Toiletries in a bathroom cabinet stand on a removable shelf, which the user takes out to wash. Datum: the compartment's rear wall, at the level of the lower rails' tops there.

- Compartment: 202 mm wide at the rear wall and 204 mm at its mouth, 54 mm forward.
- Lower rails: one at each side, reaching about 5 mm in from the wall; their tops fall 0.5° toward the front.
- Upper rails: 16.5 mm above the lower ones at the rear.
- Hook: at the middle of the rear wall, 14 mm wide and 2 mm high, with a 3.5 mm slot between it and the wall. It must keep the shelf in when a jar is dragged forward.
- Front: free to 62 mm from the rear wall.
- Load: 2 kg spread, permanently; sag under 2 mm.
- Steam and household cleaners; 100,000 a year.

Carried only at its ends, the shelf is a beam of about 200 mm. A flat 2 mm plate would be far too limp, so I turn a rim down all round, 14 mm high at the front. That gives a section of about 2,130 mm⁴, and 20 N spread along it sags 0.5 mm in HIPS. Creep will add to that; I estimate 1.3 mm in the end, to be tested.

The rim also does the locking. Its back wall, 2 mm thick, drops into the 3.5 mm slot behind the hook. With 3 mm of lift under the upper rails, it clears the 2 mm hook and slides out.

The plan tapers by 1 degree a side to follow the compartment, from 203 mm at the front, and is 57 mm deep. The rim's lower edge slopes 0.5 degrees with the rails, so the top stays level. Injection moulding suits the shape: drafted walls, no undercut and a straight pull.

The model, in CadQuery:

```python
"""Shelf. A plate with a rim turned down, tapered like its compartment; top at z = 0, back edge at y = 0"""

import cadquery as cq

WALL = 2
DRAFT = 1
RIB_DRAFT = 0.5
BLEND_R = 3
BAY_W = 204
SHELF_D = 57
SHELF_H = 14
SHELF_R = 4
SHELF_PLAY = 0.5
SHELF_W = BAY_W - 2 * SHELF_PLAY
SHELF_SEAT = cq.Workplane("XY", origin=(0, -SHELF_D, -SHELF_H)).transformed(rotate=(RIB_DRAFT, 0, 0))


def block(t):
    plan = (
        cq.Sketch()
        .trapezoid(SHELF_W - 2 * t, SHELF_D - 2 * t, 90 - DRAFT)
        .vertices()
        .fillet(SHELF_R - t)
    )
    return (
        cq.Workplane("XY", origin=(0, -SHELF_D / 2, -SHELF_H))
        .placeSketch(plan)
        .extrude(SHELF_H - t, taper=DRAFT)
        .faces(">Z")
        .edges()
        .fillet(BLEND_R - t)
    )


shelf = block(0).cut(block(WALL))
# The rim slopes with the draft of the rail under it
shelf = shelf.cut(SHELF_SEAT.rect(2 * SHELF_W, 4 * SHELF_D).extrude(-SHELF_H))

result = shelf
```
